A gas cylinder in the palm pulls a crank that closes the thumb, and this part ties the two together and to the hand's end plate. Datum: the plate's underside, on the arm's axis; x runs toward the thumb. The part lies in a plane 8 mm in front of the axis. The plate has two 2.7 mm holes at x = ±12, and a round boss, 19 mm across, standing 6.5 mm down on the axis. The cylinder's rear pin, 3 mm, is at x −1.7, 19.2 down. The thumb's pivot, 3.97 mm, is at x 45.5, 69.4 down. Cylinder and crank straddle the part with slots of 5.3 mm. The cylinder points 33° off vertical, is 21 mm across, and swings by 2°. At worst, prised open, the pivot takes 240 N back along the cylinder's direction and 60 N outward. Twenty a year.

All the forces lie in one plane, so a flat plate does the job: 5 mm of 6061-T6 runs free in the 5.3 mm slots and is cut by laser, with no bends.

A bar along the top is drilled and tapped M2.5 from its edge at x = ±12. A notch 17 mm wide clears the boss, which is 15.5 mm wide where the plate meets it. The notch's corners, rounded to 1.6 mm, set that width: they leave the boss's lower edge 0.29 mm, where a notch of 16.4 mm would leave only 0.08 mm, less than the laser and the screws' play can take up.

From the bar an arm runs down beside the cylinder. Its inner edge keeps 11.5 mm from the cylinder's line, 1 mm clear of the body at rest. The arm is 6 mm wide. Prised open, 60 N outward is 50 N across the arm; over 65 mm, less what the pull takes back, that is 2.8 N m, or 93 MPa in bending. The alloy yields at about 276 MPa.

Both pivots are reamed in a jig, 3.05 and 4.0 mm, since their spacing sets how far the thumb opens, which ends where the piston meets the cylinder's end. Closed, the thumb's pad stops on the hand.

The model, in OpenSCAD:

```openscad
/* Palm frame, drawn flat: x runs toward the thumb, y up from the height of the thumb's tip, and z to the front from half the thickness. The end plate's underside, the brief's datum, is at y = FRAME_TOP = 136. */

$fn = 96;

PITCH = 0.45;  // ISO 261 coarse thread, M2.5
WRIST_Z = 150;  // the forearm shell's lower edge above the thumb's tip
NECK_Z = -6;
DISC_FLOOR = 8;
DISC_Z = WRIST_Z + NECK_Z;
PIVOT_X = 45.5;
PIVOT_Z = 66.6;  // the pivot's y here
CRANK_R = 14;
CRANK_DROOP = 4;
PIVOT_BORE = 4;
FRAME_T = 5;
PIN_HOLE = 3.05;
FRAME_ENDS = [-15, 15.5];
FRAME_BAR = 12;
FRAME_SCREW_X = [12, -12];
FRAME_LUG_R = 3.6;
FRAME_EYE_R = 4.8;
FRAME_ARM = [11.5, 17.5];
FRAME_FILLET = 3.2;
FRAME_NOTCH_W = 17;  // for the end plate's boss, whose lower edge must clear the notch's rounded corners
FRAME_NOTCH_DEEP = 7.1;
RAM_LEAN = 33;  // the cylinder's lean
RAM_L = 61;  // its length from pin to pin with the thumb closed

function polar(r, bearing) = [r * sin(bearing), -r * cos(bearing)];

PIVOT = [PIVOT_X, PIVOT_Z];
CRANK_PIN = PIVOT - CRANK_R * [cos(CRANK_DROOP), sin(CRANK_DROOP)];
RAM_WAY = polar(1, RAM_LEAN);
RAM_SIDE = [-RAM_WAY.y, RAM_WAY.x];
REAR_PIN = CRANK_PIN - RAM_WAY * RAM_L;

function along_ram(down, aside = 0) = REAR_PIN + RAM_WAY * down + RAM_SIDE * aside;

FRAME_TOP = DISC_Z - DISC_FLOOR;

// A hole down from z = 0, tapped that deep: thread at its major diameter, drill point of 118 degrees.
module tapped(size, deep, depth) {
    r = (size - PITCH) / 2;
    rotate_extrude()
        polygon([
            [0, 1], [size / 2, 1], [size / 2, -deep],
            [r, -deep], [r, -depth], [0, -depth - 0.6 * r]
        ]);
}

module frame_outline() {
    inner = FRAME_ARM[0];
    outer = FRAME_ARM[1];
    left = FRAME_ENDS[0];
    right = FRAME_ENDS[1];
    bar = FRAME_TOP - FRAME_BAR;
    elbow = along_ram((along_ram(0, outer).y - bar - 1) / -RAM_WAY.y, outer);
    corners = [
        [left, FRAME_TOP],
        [left, bar],
        [REAR_PIN.x - FRAME_LUG_R, bar],
        REAR_PIN - [FRAME_LUG_R, 0],
        along_ram(3, 2),
        along_ram(3, inner),
        along_ram(RAM_L - 12, inner),
        PIVOT - RAM_SIDE * (FRAME_EYE_R - 1),
        PIVOT + RAM_SIDE * (FRAME_EYE_R - 1),
        along_ram(RAM_L - 12, outer),
        elbow,
        [right, bar + 1],
        [right, FRAME_TOP]
    ];

    offset(r = -FRAME_FILLET / 2)
        offset(r = FRAME_FILLET / 2)
            difference() {
                union() {
                    polygon(corners);
                    translate(REAR_PIN) circle(FRAME_LUG_R);
                    translate(PIVOT) circle(FRAME_EYE_R);
                }
                translate([0, FRAME_TOP])
                    square([FRAME_NOTCH_W, 2 * FRAME_NOTCH_DEEP], center = true);
            }
}

module frame() {
    difference() {
        linear_extrude(FRAME_T, center = true)
            frame_outline();

        translate(REAR_PIN)
            cylinder(d = PIN_HOLE, h = FRAME_T + 2, center = true);
        translate(PIVOT)
            cylinder(d = PIVOT_BORE, h = FRAME_T + 2, center = true);

        for (x = FRAME_SCREW_X)
            translate([x, FRAME_TOP, 0])
                rotate([-90, 0, 0])
                    tapped(2.5, 8.8, 9.8);
    }
}

frame();
```
